Cover for one end of a traction power module, carrying DC terminals at 1,800 V. Millimetres from the cooler face's middle: x across, y along, z up.

- M8 busbar bolts, 12 N m, at x=±22.5: DC− at y=−31, DC+ at y=−62. Busbars at z=40, bolt tips to z=26, nuts 13 x 6.8.
- Conductors 1.5 thick, 63 wide up to z=35.5, at y=−41 to −39.5 and −53.5 to −52. Above, 18 mm tabs arrive straight and fold over the nuts.
- 100 N up or down each.
- Case rim 92 wide to y=−54.2, top z=27.5; then 67 wide to y=−69.5, top z=25.5 beyond y=−56.7.
- Under DC+ bolts: nests Ø12.1 to z=22.5, sockets Ø4.4 to z=18.
- Case opening: 71.4 x 27.9 about y=−34.2.
- Lid edge: y=−19.7, underside z=27.5, unsupported over 65.
- Ø12 washers drop past (±43, −63.5).
- Creepage 25 between polarities.
- Gel to z=23.5; DC− plate's top z=18.5.
- 20,000 a year.

Two polarities stand 11 mm apart here and need 25 mm of surface between them, so length has to come from shape. I mould the cover in PPS-GF40 with added mineral for a tracking index of 600, with 1° of draft and the terminal blocks cored from below.

- **Barrier:** it fills the 7 mm between the blocks and ends 2 mm below their tops. Two grooves 5 mm deep make 7 + 4 x 5 + 2 x 2 = 31 mm.
- **Collar:** a closed wall round DC− dips 4 mm into the gel, so no dry surface inside leads to DC+. It ends 1 mm above the plate.
- **Nut pockets:** 6.5 mm deep, so each nut stands 0.3 mm proud and no plastic lies in the clamped stack.
- **Slots:** they pass the straight tabs. The edge under each fold is rounded by 1 mm; the web to the nut is only about 1.6 mm.
- **Forces:** the conductors' shoulders are bedded in epoxy under the roof. Two glued pegs take the bolt torque to the case: 12 / 0.045 = 267 N each.
- **Ledge:** reaches 2.7 mm under the lid.

The model, in CadQuery:

```python
"""DC cover."""

from math import cos, pi, radians, sin, tan
import cadquery as cq

BASE_W = 100
BASE_L = 140
DRAFT, WALL, GAP, EDGE_R = 1, 2.5, 0.3, 1
CASE_W, CASE_FRONT, NOTCH_R = 97, -56.7, 5.5
RIB_T = 1.5
RIB_PITCH = 4
RIB_Z = 12
RIBS = 3
DECK_Z, BLOCK_Z = 30, 38
DECK_FRONT = -57  # so that a fixing bolt goes straight down with its washer on
SKIRT_Z = RIB_Z + RIBS * RIB_PITCH
RIM_Z = DECK_Z - WALL
CEILING_Z = BLOCK_Z - WALL
OPENING_W = 65  # between the case's shelves, which carry the lid
DIP_Z = 19.5  # the collar round DC- ends here, 4 under the gel's surface
COLLAR, COLLAR_T, COLLAR_Y = (70.5, 27), 1.8, -34.2  # at its lower edge
LEDGE = 3  # past LID_FRONT, under the lid's edge
BLOCK_W, BLOCK_END, BLOCK_R, BLOCK_HEEL = 72, 72, 0.5, 12  # heel: from the bolts to the face behind the tabs' fold
LID_FRONT = -20
BARRIER_W, BARRIER_T, BARRIER_Z, GROOVE_W, GROOVE_PITCH, GROOVE_DEEP = 90, 7.8, 36, 1.6, 3.4, 5
BAR_T = 1.5
TAB_Z = 40
TAB_L = 20
TAB_PITCH = 22.5
OUTER_ROW, INNER_ROW = 62, 31
BARRIER_FRONT, BARRIER_BACK = BLOCK_HEEL - OUTER_ROW, -INNER_ROW - BLOCK_HEEL
CORNER_R = 0.8
NUT_AF = 13
NUT_Z = 31.5
NUT_PLAY = 0.25
SEAT_Z, CUP_Z, CUP_D, CUP_BORE = 29.5, 22.5, 11.5, 8.8  # under each nut; a bolt may reach 16 below the tab's face
SLOT_Y, SLOT_W = -TAB_L / 2 - 0.3, BAR_T + 0.6  # where a tab comes up through its block, from the bolt
TAB_PLAY = 0.5  # at each outer edge of a terminal
DC = {"tabs": (-TAB_PITCH, TAB_PITCH), "tab_w": 18}
PLUS = {**DC, "row": -OUTER_ROW, "way": -1}
MINUS = {**DC, "row": -INNER_ROW, "way": 1}
PEG_D = 4
PEG_L = 4


def level(z, y=0):
    return cq.Workplane("XY", origin=(0, y, z))


def at(bar, z, y=0):
    """Workplane on a terminal's bolt row, with y pointing away from the barrier."""
    origin = (0, bar["row"] + bar["way"] * y, z)
    return cq.Workplane(cq.Plane(origin, (bar["way"], 0, 0), (0, 0, 1)))


def outline(inset=0, shoulder=CASE_FRONT):
    """Plan of the housing's front half. The notches for the fixing bolts have draft toward the sides."""
    x, front = CASE_W / 2 - inset, shoulder + inset
    block, end = BLOCK_W / 2 - inset, BLOCK_END - inset
    root = front - (x - block) * tan(radians(DRAFT))
    points = [(-x, 0), (-x, front), (-block, root), (-block, -end),
              (block, -end), (block, root), (x, front), (x, 0), (-x, 0)]
    return (
        cq.Sketch().polygon(points)
        .vertices(">>Y[1]").fillet(NOTCH_R + inset).reset()
        .vertices("<Y or <X or >X").fillet(EDGE_R).reset()
    )


def rounded(width, length, r):
    return cq.Sketch().rect(width, length).vertices().fillet(r).reset()


def hexagon(flat):
    """Closed corner points, from the distance to a flat."""
    r = flat / cos(pi / 6)
    points = [(r * cos(i * pi / 3), r * sin(i * pi / 3)) for i in range(6)]
    return points + points[:1]


front, back = BARRIER_FRONT, BARRIER_BACK
blocks = [(LID_FRONT - back, MINUS), (BLOCK_END + front, PLUS)]

# The skirted top of the module, with hollow terminal blocks
cover = level(SKIRT_Z).placeSketch(outline(0, DECK_FRONT)).extrude(DECK_Z - SKIRT_Z, taper=DRAFT)
for length, bar in blocks:
    cover = cover.union(
        at(bar, SKIRT_Z, length / 2 - BLOCK_HEEL)
        .placeSketch(rounded(BLOCK_W, length, EDGE_R))
        .extrude(BLOCK_Z - SKIRT_Z, taper=DRAFT)
    )
cover = cover.edges(">Z").fillet(BLOCK_R)
cover = cover.cut(level(SKIRT_Z).placeSketch(outline(WALL - GAP)).extrude(RIM_Z - SKIRT_Z, taper=DRAFT))

room_w = BLOCK_W - 2 * (WALL + GAP)
for length, bar in blocks:
    bolts = [(x, 0) for x in bar["tabs"]]

    # cored from below, round a ribbed seat for each nut
    room_l = length - BLOCK_HEEL - SLOT_Y - WALL - GAP
    room_y = SLOT_Y + room_l / 2
    cover = cover.cut(at(bar, RIM_Z, room_y).rect(room_w, room_l).extrude(SEAT_Z - RIM_Z, taper=DRAFT))
    core = (
        cq.Sketch()
        .push([(0, room_y)]).rect(room_w, room_l).reset()
        .push(bolts).polygon(hexagon(NUT_AF / 2 + WALL), mode="s").reset()
        .rect(BLOCK_W, RIB_T, mode="s")
    )
    cover = cover.cut(at(bar, RIM_Z).placeSketch(core).extrude(CEILING_Z - RIM_Z, taper=DRAFT))

    # slots for the tabs
    slot_x = TAB_PITCH + (TAB_PLAY - EDGE_R) / 2
    cover = cover.cut(
        at(bar, RIM_Z, SLOT_Y + SLOT_W / 2)
        .pushPoints([(-slot_x, 0), (slot_x, 0)])
        .rect(bar["tab_w"] + EDGE_R + TAB_PLAY, SLOT_W)
        .extrude(BLOCK_Z - RIM_Z, taper=DRAFT)
    )

    # each tab is folded over a rounded edge
    fold_y = bar["row"] + bar["way"] * (SLOT_Y + SLOT_W)
    cover = cover.edges(
        cq.selectors.BoxSelector(
            (-BASE_W / 2, fold_y - 0.5, BLOCK_Z - 0.1), (BASE_W / 2, fold_y + 0.5, BLOCK_Z + 0.1)
        )
    ).fillet(EDGE_R)

    # keep the nuts from turning
    hexagons = (
        cq.Sketch().push(bolts).polygon(hexagon(NUT_AF / 2 + NUT_PLAY)).reset()
        .vertices().fillet(CORNER_R).reset()
    )
    cover = cover.cut(
        at(bar, 0).placeSketch(hexagons)
        .extrude(BLOCK_Z - NUT_Z, taper=DRAFT)
        .mirror("XY", (0, 0, BLOCK_Z / 2))
    )

    # closed cups for the bolts' tips
    cover = cover.union(
        at(bar, CUP_Z).pushPoints(bolts).circle(CUP_D / 2).extrude(SEAT_Z - CUP_Z, taper=-DRAFT)
    )
    cover = cover.cut(
        at(bar, CUP_Z + RIB_T).pushPoints(bolts).circle(CUP_BORE / 2)
        .extrude(NUT_Z - CUP_Z - RIB_T, taper=-DRAFT)
    )

# pegs pass the bolts' torque to the case
cover = cover.union(
    at(PLUS, CUP_Z - PEG_L).pushPoints([(x, 0) for x in PLUS["tabs"]])
    .circle(PEG_D / 2).extrude(PEG_L, taper=-DRAFT)
)

# The DC share of the top ends at the lid, with draft
lean = tan(radians(DRAFT))
share = (
    cq.Workplane("YZ")
    .polyline([
        (-BASE_L, 0),
        (LID_FRONT + SKIRT_Z * lean, 0),
        (LID_FRONT - (TAB_Z - SKIRT_Z) * lean, TAB_Z),
        (-BASE_L, TAB_Z),
    ])
    .close()
    .extrude(BASE_W / 2, both=True)
)
cover = cover.intersect(share)

# barrier between DC+ and DC-
barrier_y = (front + back) / 2
cover = cover.union(
    level(DECK_Z, barrier_y).placeSketch(rounded(BARRIER_W, BARRIER_T, EDGE_R))
    .extrude(BARRIER_Z - DECK_Z, taper=DRAFT)
)
grooves = (
    level(0, barrier_y)
    .pushPoints([(0, -GROOVE_PITCH / 2), (0, GROOVE_PITCH / 2)])
    .rect(BARRIER_W - WALL, GROOVE_W)
    .extrude(GROOVE_DEEP, taper=DRAFT)
    .mirror("XY", (0, 0, BARRIER_Z / 2))
)
cover = cover.cut(grooves)

# Dips into the gel round DC-, so that no surface in air leads from it to DC+
collar = (
    level(DIP_Z, COLLAR_Y).placeSketch(rounded(*COLLAR, COLLAR_T + BLOCK_R))
    .extrude(RIM_Z - DIP_Z, taper=-DRAFT)
)
hollow = (
    level(DIP_Z, COLLAR_Y)
    .rect(*[size - 2 * COLLAR_T for size in COLLAR])
    .extrude(RIM_Z - DIP_Z, taper=DRAFT)
)
root = hollow.faces("<Y").edges(">Z")
hollow = hollow.edges(">>Z[1]").add(root).fillet(WALL / 2)
cover = cover.union(collar.cut(hollow))

# Reaches from the cover's wall under the lid, between the shelves
ledge = (
    level(RIM_Z - RIB_T, LID_FRONT + (LEDGE - RIB_T) / 2)
    .rect(OPENING_W - 2 * GAP, LEDGE + RIB_T)
    .extrude(RIB_T)
)
cover = cover.union(ledge)

result = cover
```
